- Encloses the speed controller under each motor of a drone and helps to cool it.
- Datum: underside of an aluminium lid, below the motor's axis; x runs outward. The lid is 92 mm long and 41 mm wide over its bosses, and stays on the arm.
- The controller hangs from the lid: x from 5 to 43, 24 mm wide, 11.5 mm deep, with its two upright edges at x = 43 rounded to a 3 mm radius. It heats the lid. Its plugs point inward.
- Cables enter through the lid at x = -19.5 and -38.5.
- The lid has M3 nuts at (0, ±16). Bolt heads, 5.7 mm across and 1.7 mm high, stand out at (±28, ±16).
- It must come off without disturbing those bolts.
- Rain may get in and must get out.
- Below it is open air. 800 a year.

A tray closed by the lid gives access and cooling at once: it comes off on two screws at (0, ±16), and its rim takes heat from the lid. I mill it from 6061, which conducts well and needs no tool at 800 a year.

The tray is 14.5 mm high with a 13 mm pocket, so 1.5 mm of air stays under the controller. The pocket is 25 mm wide round the 24 mm controller. Between the bosses it widens to 31 mm, where the walls thin to 1.5 mm. Its 3.5 mm corners suit a cutter stiff enough for that depth.

Slots 6.5 mm wide and 2 mm deep clear the lid's bolt heads, so the rim still seats flat.

Five fins, 2 mm thick and 5.5 mm high, run along the underside at 5.5 mm pitch. Two 3 mm drain holes open between fins, one near each end, so water leaves at whichever end hangs lower.

CAD program (CadQuery, mm):

```python
"""Controller housing. A finned, drained tray on two screws of its own, which carries off the lid's heat; its rim is z = 0."""

import cadquery as cq

SIDES = (1, -1)
M3_CLEAR = 3.4
CLAMP_BOLTS = 32
MOUNT_LENGTH, MOUNT_CLAMPS = 92, 56
MOUNT_BOLTS = [(sx * MOUNT_CLAMPS / 2, sy * CLAMP_BOLTS / 2) for sx in SIDES for sy in SIDES]
HOUSING_W, HOUSING_H, HOUSING_CORNER, HOUSING_BOSS, HOUSING_BLEND = 34, 14.5, 6, 9, 3.5
HOUSING_BOLTS = [(0, side * CLAMP_BOLTS / 2) for side in SIDES]
HEAD_SLOT_W, HEAD_SLOT_DEPTH = 6.5, 2  # over the heads of the mount's bolts
HOUSING_WALL, POCKET_WAIST, POCKET_R = 1.5, 25, 3.5
POCKET_DEPTH, POCKET_BAY = HOUSING_H - HOUSING_WALL, (MOUNT_CLAMPS / 2 - HOUSING_BOSS, HOUSING_W - 2 * HOUSING_WALL)
FINS, FIN_T, FIN_PITCH, FIN_H, FIN_RAMP = 5, 2, 5.5, 5.5, 12
WEEP_D, WEEP_HOLES = 3, [(side * 36, side * FIN_PITCH / 2) for side in SIDES]


def housing_outline(depth):
    return (
        cq.Workplane("XY")
        .rect(MOUNT_LENGTH, HOUSING_W)
        .extrude(-depth)
        .edges("|Z")
        .fillet(HOUSING_CORNER)
        .pushPoints(MOUNT_BOLTS + HOUSING_BOLTS)
        .circle(HOUSING_BOSS / 2)
        .extrude(-depth)
        .edges("|Z")
        .filter(lambda e: abs(abs(e.Center().y) - HOUSING_W / 2) < 0.01 and abs(e.Center().x) < MOUNT_CLAMPS / 2 + HOUSING_BOSS)
        .fillet(HOUSING_BLEND)
    )


def housing_pocket():
    """As narrow as the controller, with a bay between each two bosses."""
    waist = (
        cq.Workplane("XY")
        .rect(MOUNT_LENGTH - 2 * HOUSING_WALL, POCKET_WAIST)
        .extrude(-POCKET_DEPTH)
        .edges("|Z")
        .fillet(POCKET_R)
    )
    bays = (
        cq.Workplane("XY")
        .rect(*POCKET_BAY)
        .extrude(-POCKET_DEPTH)
        .edges("|Z")
        .fillet(POCKET_R)
    )
    for side in SIDES:
        waist = waist.union(bays.translate((side * MOUNT_CLAMPS / 4, 0, 0)))
    return waist


blade = (
    cq.Workplane("XZ")
    .polyline([
        (-MOUNT_LENGTH / 2, -HOUSING_H),
        (FIN_RAMP - MOUNT_LENGTH / 2, -HOUSING_H - FIN_H),
        (MOUNT_LENGTH / 2, -HOUSING_H - FIN_H),
        (MOUNT_LENGTH / 2, -HOUSING_H),
    ])
    .close()
    .extrude(FIN_T / 2, both=True)
)

housing = housing_outline(HOUSING_H)
for i in range(FINS):
    housing = housing.union(blade.translate((0, (i - (FINS - 1) / 2) * FIN_PITCH, 0)))

housing = (
    housing
    .intersect(housing_outline(HOUSING_H + FIN_H))
    .cut(housing_pocket())
    .pushPoints([(side * MOUNT_CLAMPS / 2, 0) for side in SIDES])
    .slot2D(CLAMP_BOLTS + HEAD_SLOT_W, HEAD_SLOT_W, 90)
    .cutBlind(-HEAD_SLOT_DEPTH)
    .pushPoints(HOUSING_BOLTS)
    .hole(M3_CLEAR)
    .pushPoints(WEEP_HOLES)
    .hole(WEEP_D)
)

result = housing
```
